A single 6 mm lead runs to a stop button on the far end frame of a gantry, and it needs something to be tied to at four places. Two places are on a post, where the lead's axis runs 21 mm off the flat steel face. The other two are on a cross tie, where it runs 12 mm off. One design should suit both. An ordinary cable tie, up to 5 mm wide, holds the lead. The only load is the lead's weight and an occasional tug. Keep within 40 mm of the face so that nobody catches a sleeve. We use 120 a year.

One small angle does for all four places: 25 x 25 mm legs, 25 mm wide, in 2 mm DC01. One leg is welded flat to the frame and the other stands out beside the lead.

The tie passes through a 6 mm hole, 16 mm from the frame's face. That is about midway between the lead's two distances of 12 and 21 mm, so the same tab serves post and cross tie. The standing leg ends at 25 mm, just past the outer lead's far side at 24, and well inside the 40 mm allowed. Beyond the hole there are 6 mm of sheet, ample for a tug on a cable tie.

It is laser cut with its hole and folded once.

The model, in CadQuery:

```python
"""Cable tab."""

import cadquery as cq

BEND_R = 2
CABLE_TAB = 25
CABLE_TAB_T = 2
CABLE_TAB_HOLE = 6

OUTER_R = BEND_R + CABLE_TAB_T

part = (
    cq.Workplane("XY")
    .moveTo(0, CABLE_TAB)
    .lineTo(0, OUTER_R)
    .tangentArcPoint((OUTER_R, 0), relative=False)
    .lineTo(CABLE_TAB, 0)
    .lineTo(CABLE_TAB, CABLE_TAB_T)
    .lineTo(OUTER_R, CABLE_TAB_T)
    .tangentArcPoint((CABLE_TAB_T, OUTER_R), relative=False)
    .lineTo(CABLE_TAB_T, CABLE_TAB)
    .close()
    .extrude(CABLE_TAB / 2, both=True)
)

hole = (
    cq.Workplane("YZ", origin=(0, CABLE_TAB - 1.5 * CABLE_TAB_HOLE, 0))
    .circle(CABLE_TAB_HOLE / 2)
    .extrude(2 * CABLE_TAB_T, both=True)
)

result = part.cut(hole)
```
